A tool cart's push handle is a round bar, 20 mm in diameter, carried at each end by one of these brackets. The bar's square end is welded to the bracket's inner face.

Measure from the top outer corner of the cart's leg. The leg is a steel angle, 1.5 mm thick, with 40 mm faces. Its side face has two holes for M6 bolts, 20 mm in from the corner and 10 and 40 mm below the top. Its end face has one, 20 mm in and 25 mm down. The bar's axis lies 75 mm out from the end face and 13 mm below the top. Nothing may stand higher than the tray rim, 2 mm above the leg.

People lean on the bar or lift by it with 250 N, sometimes right at one end, so let one bracket take it all. 40,000 a year, for damp garages.

Everything turns on which leg face to use. A flange on the end face has one bolt and would be pried open: 250 N x 75 mm over a 30 mm heel pulls 625 N, which acts 18 mm from the fold and puts some 300 MPa into a 55 x 2 mm flange. On the side face a flat plate works in its own plane on two bolts.

So it is a flat blank of 2 mm S235, tumbled, and powder coated once the bar is welded on. With no bend, the same piece fits front and rear.

The bolts take 250 N x 95 mm / 30 mm = 790 N each sideways, about 90 MPa of bearing in the leg. The plate is 55 mm deep at the tail and tapers by 14 degrees towards the bar, as the moment falls. Through the bolt holes it sees about 41 MPa. The 13 mm tip radius leaves a 3 mm land round the bar for the weld. The top edge is level with the leg.

The model, in CadQuery:

```python
"""Handle bracket. A flat cheek, level on top and tapered below. Its tail laps the leg under both side bolts"""

from math import cos, radians, sin, tan
import cadquery as cq

HEIGHT = 740
CASTER_H = 80
BRACKET_T = 2
BEARER_T = 2
BOLT_HOLE = 7
TRAY_H = 52
LEG_FACE = 40
LEG_TIP_R = 8
SIDE_BOLT_Z, END_BOLT_Z, BOLT_IN = (10, 40), 25, LEG_FACE / 2  # above a tray's underside; from the corner
BOTTOM_Z, TOP_Z = CASTER_H + BEARER_T, HEIGHT - TRAY_H
TRAY_PITCH = (TOP_Z - BOTTOM_Z) / 2
LEG_L = 2 * (TRAY_PITCH + END_BOLT_Z)
BRACKET_REACH, BRACKET_TIP_R, BRACKET_TAPER = 75, 13, 14
BRACKET_Z = BOTTOM_Z + LEG_L  # top edge

taper = radians(BRACKET_TAPER)
tail = BRACKET_TIP_R * (1 + 1 / cos(taper)) + (BRACKET_REACH + LEG_FACE) * tan(taper)
tip_mid = (-BRACKET_REACH - BRACKET_TIP_R * cos(taper / 2), -BRACKET_TIP_R * (1 - sin(taper / 2)))
tip_end = (-BRACKET_REACH - BRACKET_TIP_R * sin(taper), -BRACKET_TIP_R * (1 + cos(taper)))

bracket = (
    cq.Workplane("XZ")
    .moveTo(LEG_FACE, -tail)
    .lineTo(LEG_FACE, 0)
    .lineTo(-BRACKET_REACH, 0)
    .threePointArc(tip_mid, tip_end)
    .close()
    .pushPoints([(BOLT_IN, TOP_Z + z - BRACKET_Z) for z in SIDE_BOLT_Z])
    .circle(BOLT_HOLE / 2)
    .extrude(BRACKET_T / 2, both=True)
    .edges("|Y and >X")
    .fillet(LEG_TIP_R)
)

result = bracket
```
